Each arm of a drone ends in a navigation lamp, and this clear window closes it. It sits in a pocket 7.5 mm deep and 10 mm high, 30 mm wide from the back wall to 4.7 mm and 26 mm wide from there to the open front; the wide part's four upright corners have a radius of 1.6 mm, and another part closes the pocket from above. Against the back wall lies a circuit board of 26 x 9.6 x 1 mm with three white LEDs in a row, about 8 mm apart, whose light should stay separate. Rain, sun and grit strike the front, and the yearly need is 400.

The pocket narrows towards its mouth, and the lens uses that to hold itself without screws. Its back is 27.8 mm wide and its front 25.7, so a shoulder of about 1 mm stands behind the step on each side. It is 9.7 mm high, drops in from above and ends flush with the pocket's mouth.

From behind, a hollow of 23.2 x 7.2 mm goes 4.4 mm deep and leaves a front wall of nearly 2 mm against grit. Two ribs, 1.1 mm thick and 4.2 mm high, divide it into three cells of 7 mm, one before each LED. They reach between the LEDs to 0.2 mm from the board; ribs of 1.4 mm would stop 3 mm short of it, and light would pass under them. Bare ribs would be as clear as the rest and let light through, so their sides and edges are painted matt black after polishing, with a paint that doesn't craze polycarbonate. The window before each LED and the rim stay free of paint. The rim round the hollow gives the board a face to be glued to.

Polycarbonate is clear and takes knocks, but left bare it yellows in the sun and grit scratches it dull. At 400 a year it is milled, with cell corners at cutter radius, and then polished, and its front gets a clear hard coat that blocks UV.

The model, in CadQuery:

```python
"""Lamp lens. x points out of the pocket and z up: the pocket's back wall is at x = 39.5, its mouth at x = 47, its floor at z = -12 and its top at z = -2."""

import cadquery as cq

POD_NOSE = 47
SEAM_Z = -2
LAMP_X = 39.5
LAMP_STEP_X = 44.2
LAMP_HALF = 13
LAMP_Z = -12
LAMP_R = 1.6
LAMP_PLAY = 0.15
LAMP_BOARD_T = 1
LENS_HOLLOW = (23.2, 7.2, 4.4)
LENS_FLANGE_HALF = 13.9
LENS_CELLS, LENS_RIB = 3, (1.1, 4.2)  # the ribs stand between the LEDs, 0.2 from the board, and are painted black

LAMP_MID_Z = (LAMP_Z + SEAM_Z) / 2
LAMP_BOARD_X = LAMP_X + LAMP_PLAY
LENS_X = LAMP_BOARD_X + LAMP_BOARD_T

(long, high, deep), (rib_t, rib_h) = LENS_HOLLOW, LENS_RIB
pitch = (long + rib_t) / LENS_CELLS

half = [
    (LENS_X, LENS_FLANGE_HALF),
    (LAMP_STEP_X - LAMP_PLAY, LENS_FLANGE_HALF),
    (LAMP_STEP_X - LAMP_PLAY, LAMP_HALF - LAMP_PLAY),
    (POD_NOSE, LAMP_HALF - LAMP_PLAY),
]
body = (
    cq.Workplane("XY")
    .workplane(offset=LAMP_Z + LAMP_PLAY)
    .polyline([*half, *[(x, -y) for x, y in half[::-1]]])
    .close()
    .extrude(SEAM_Z - LAMP_Z - 2 * LAMP_PLAY)
)

back = cq.Workplane("YZ", origin=(LENS_X, 0, LAMP_MID_Z))
hollow = back.rect(long, high).extrude(deep - rib_h).edges("|X").fillet(LAMP_R)
cells = (
    back.rarray(pitch, 1, LENS_CELLS, 1)
    .rect(pitch - rib_t, high)
    .extrude(deep)
    .edges("|X")
    .fillet(LAMP_R)
)

result = body.cut(hollow).cut(cells)
```
